This bracket carries one corner of a cart's load deck, standing out from the flat side of the chassis. Taking the chassis face and the deck's underside as datums, two M8 deck bolts go up from below into nuts in the deck, 85 mm out from the face and 48 mm apart; two M10 threads in the chassis lie 93 and 139 mm below the deck, both 22 mm to the left of the deck bolts' middle as seen from outside. Its share of goods and deck is 800 N, doubled on bumps, the deck bolts may be 1 mm out of place, and the cart lives outdoors; 200 a year.

With 1,600 N at the deck bolts, 81 mm from the middle of an 8 mm upright leg, the bending moment is 130 Nm. The weakest section is at the upper chassis bolt: 88 mm wide less an 11 mm hole. In 8 mm plate that gives 77 x 8² / 6 = 821 mm³ and 158 MPa, below the roughly 190 MPa at which 5052-H32 yields. A 6 mm plate would see over 280 MPa and bend.

One laser-cut blank with a single bend does the job, without welds. The inside radius is 12 mm, one and a half times the thickness, to spare the outer skin. The upright leg is 152 mm high over the bend, and the top leg reaches 110 mm out, past the deck bolts. The deck holes are 11 mm for M8, which gives 1.5 mm of float each way; large washers cover them. Free corners are rounded to 4 mm, then the piece is tumbled and powder-coated.

The model, in build123d:

```python
"""Deck bracket. Y is up and Z points out from the chassis: its face is at Z = 0, the deck's underside at Y = 530."""

from build123d import *

CLEAR = {3: 3.4, 4: 4.5, 5: 5.5, 6: 6.6, 8: 9, 10: 11}
TUBE = 30
FRAME_TOP = 452
RAIL_Z = FRAME_TOP - TUBE / 2
DECK_T = 15
DECK_TOP = 545
DECK_Z = DECK_TOP - DECK_T
DECK_FLOAT_D = 11  # round M8: takes up the scatter of frame, bends and coat
BRACKET_X, BRACKET_W, BRACKET_T, BRACKET_R, BRACKET_Z = 380, 88, 8, 12, 378
BRACKET_REACH = 110
BRACKET_BOLT_X, BRACKET_BOLTS_Z = 358, (391, RAIL_Z)
BRACKET_TOP_HOLES = [(-24, 85), (24, 85)]
Z = Vector(0, 0, 1)
CENTRE = [(0, 0)]
STANDING = (Align.CENTER, Align.CENTER, Align.MIN)


def block(x, y, z, mode=Mode.ADD):
    with Locations((min(x), min(y), min(z))):
        Box(abs(x[1] - x[0]), abs(y[1] - y[0]), abs(z[1] - z[0]), align=Align.MIN, mode=mode)


def boss(d, z, at=CENTRE, plane=Plane.XY, mode=Mode.ADD):
    with Locations(plane.offset(min(z))), Locations(*at):
        Cylinder(d / 2, abs(z[1] - z[0]), align=STANDING, mode=mode)


def holes(d, z, at=CENTRE, plane=Plane.XY):
    boss(d, z, at, plane, Mode.SUBTRACT)


def flange(start, end, t, radius, height):
    """A flange that is bent up from the edge start to end, with the sheet on the right of that edge."""
    edge = Vector(end) - Vector(start)
    with BuildSketch(Plane(Vector(start), Z.cross(edge), edge), mode=Mode.PRIVATE) as section:
        with Locations((0, t + radius)):
            Circle(t + radius)
            Circle(radius, mode=Mode.SUBTRACT)
        Rectangle(t + radius, t + radius, align=Align.MIN, mode=Mode.INTERSECT)
        with Locations((radius, t + radius)):
            Rectangle(t, height - t - radius, align=Align.MIN)
    extrude(section.sketch, edge.length, dir=edge.normalized())


def tips(part, length):
    """The short edges at the free corners of the highest flanges."""
    return [e for e in part.edges().group_by(Axis.Z)[-1] if abs(e.length - length) < 1e-3]


half, bend = BRACKET_W / 2, DECK_Z - BRACKET_T - BRACKET_R
with BuildPart() as bracket:
    block((-half, half), (BRACKET_Z, bend), (0, BRACKET_T))
    flange((-half, bend), (half, bend), BRACKET_T, BRACKET_R, BRACKET_REACH)
    fillet(tips(bracket, BRACKET_T) + list(bracket.edges().filter_by(Axis.Z).group_by(Axis.Y)[0]), 4)
    holes(CLEAR[10], (0, BRACKET_T), [(BRACKET_BOLT_X - BRACKET_X, z) for z in BRACKET_BOLTS_Z])
    holes(DECK_FLOAT_D, (-DECK_Z, BRACKET_T - DECK_Z), BRACKET_TOP_HOLES, Plane.XZ)

result = bracket.part
```
